In a servo's gear train this pinion carries a 1 mm thick driven wheel and passes its torque, 29 mN m at stall, to the next wheel. Both turn on a fixed pin of 1.485 mm diameter. With the underside of the carried wheel as datum, the next wheel lies from 1.3 to 2.5 mm up, its axis 6.15 mm away; it has 32 teeth of module 0.3 with −0.5 profile shift, and must turn at 9/32 of the pinion's speed. A bush ends 0.05 mm below the datum, and another gear starts 2.8 mm above it. Speed is up to about 7,000 rpm in grease. The yearly need is 50,000.

Nine teeth give the ratio, and a shift of +0.5 both avoids undercut and matches the wheel's −0.5. The tooth force is 29 / 1.35 = 21 N on very small teeth, so the pinion is 16MnCr5, turned, hobbed and case-hardened.

The teeth run the whole 2.75 mm length. Over the lowest 1 mm they are turned down from 3.49 to 3.0 mm, which makes a splined seat for the carried wheel and a shoulder for it to stop against. The torque then passes through teeth and does not rely on friction.

The bore is 1.5 mm, 0.015 mm over the pin. The root circle is 2.25 mm, leaving a 0.375 mm wall. That wall is thin, so the carried wheel should be pressed on lightly or the bore will close on the pin.

The length leaves 0.05 mm to the gear above.

CAD program (build123d, mm):

```python
"""First pinion."""

from math import acos, cos, pi, radians, sin, tan
from typing import NamedTuple
from build123d import *

Z_DECK = 14.6
PLAY = 0.05


class Teeth(NamedTuple):
    """Involute spur teeth. tip_d is the turned blank; thinning comes off each tooth, for backlash."""
    module: float
    count: int
    shift: float
    tip_d: float
    thinning: float
    pressure_angle: float = 20

    @property
    def pitch_d(self):
        return self.module * self.count

    @property
    def root_d(self):
        return self.module * (self.count - 2.5 + 2 * self.shift)


FIRST_PINION = Teeth(0.3, 9, 0.5, 3.49, 0.015)
FIRST_FACE = 1.0
SECOND_FACE = 1.2
FIRST_STUB_D = 3.0
BREAK = 0.1
PIN_BORE_D = 1.5
BUSH_L = 1.6
GEAR_GAP = 0.3
Z_LOWER_BUSH = Z_DECK + 0.6
Z_FIRST = Z_LOWER_BUSH + BUSH_L + PLAY
Z_SECOND = Z_FIRST + FIRST_FACE + GEAR_GAP
Z_THIRD = Z_SECOND + SECOND_FACE + GEAR_GAP


def level(z):
    return Plane.XY.offset(z)


def revolved(points, x=0):
    """A round body about an upright axis at x, from the (diameter, z) pairs of its section."""
    with BuildPart() as body:
        with BuildSketch(Plane.XZ):
            with BuildLine():
                Polyline([(x + d / 2, z) for d, z in points], close=True)
            make_face()
        revolve(axis=Axis((x, 0, 0), (0, 0, 1)))
    return body.part


def tooth_gaps(teeth, z=0, thinner=0, deeper=0):
    """The involute gaps that the hob takes from a blank, with round roots; a tooth is left on +X."""
    angle = radians(teeth.pressure_angle)
    base_r, root_r, outer_r = teeth.pitch_d / 2 * cos(angle), teeth.root_d / 2 - deeper, teeth.tip_d / 2 + 0.02
    thickness = teeth.module * (pi / 2 + 2 * teeth.shift * tan(angle)) - teeth.thinning - thinner
    foot_r = root_r + 0.2 * teeth.module
    start_r = max(foot_r, base_r)

    def on_flank(r):
        roll = acos(min(base_r / r, 1))
        half_gap = pi / teeth.count - thickness / teeth.pitch_d - tan(angle) + angle + tan(roll) - roll
        return (r * cos(half_gap), r * sin(half_gap))

    foot, flank = on_flank(foot_r), [on_flank(start_r + (outer_r - start_r) * k / 4) for k in range(5)]
    with BuildSketch() as gap:
        with BuildLine():
            TangentArc((root_r, 0), foot, tangent=(0, 1))
            if start_r > foot_r:
                Line(foot, flank[0])
            Spline(flank)
            Line(flank[-1], (outer_r + 0.1, 0))
            mirror(about=Plane.XZ)
        make_face()
    with BuildSketch(level(z)) as gaps:
        with PolarLocations(0, teeth.count, 180 / teeth.count):
            add(gap.sketch)
    return gaps.sketch


def pinion_section(teeth, length, bore_d, stub_d, stub_l):
    """A pinion's blank, stub down."""
    foot = [(stub_d - 2 * BREAK, 0), (stub_d, BREAK), (stub_d, stub_l), (teeth.tip_d, stub_l)]
    return [(bore_d, 0), *foot, (teeth.tip_d, length - BREAK), (teeth.tip_d - 2 * BREAK, length), (bore_d, length)]


FIRST_PINION_L = Z_THIRD - PLAY - Z_FIRST
teeth = FIRST_PINION
length = FIRST_PINION_L
bore_d = PIN_BORE_D
stub_d = FIRST_STUB_D
stub_l = FIRST_FACE

with BuildPart() as gear:
    add(revolved(pinion_section(teeth, length, bore_d, stub_d, stub_l)))
    extrude(tooth_gaps(teeth), length, mode=Mode.SUBTRACT)

result = gear.part
```
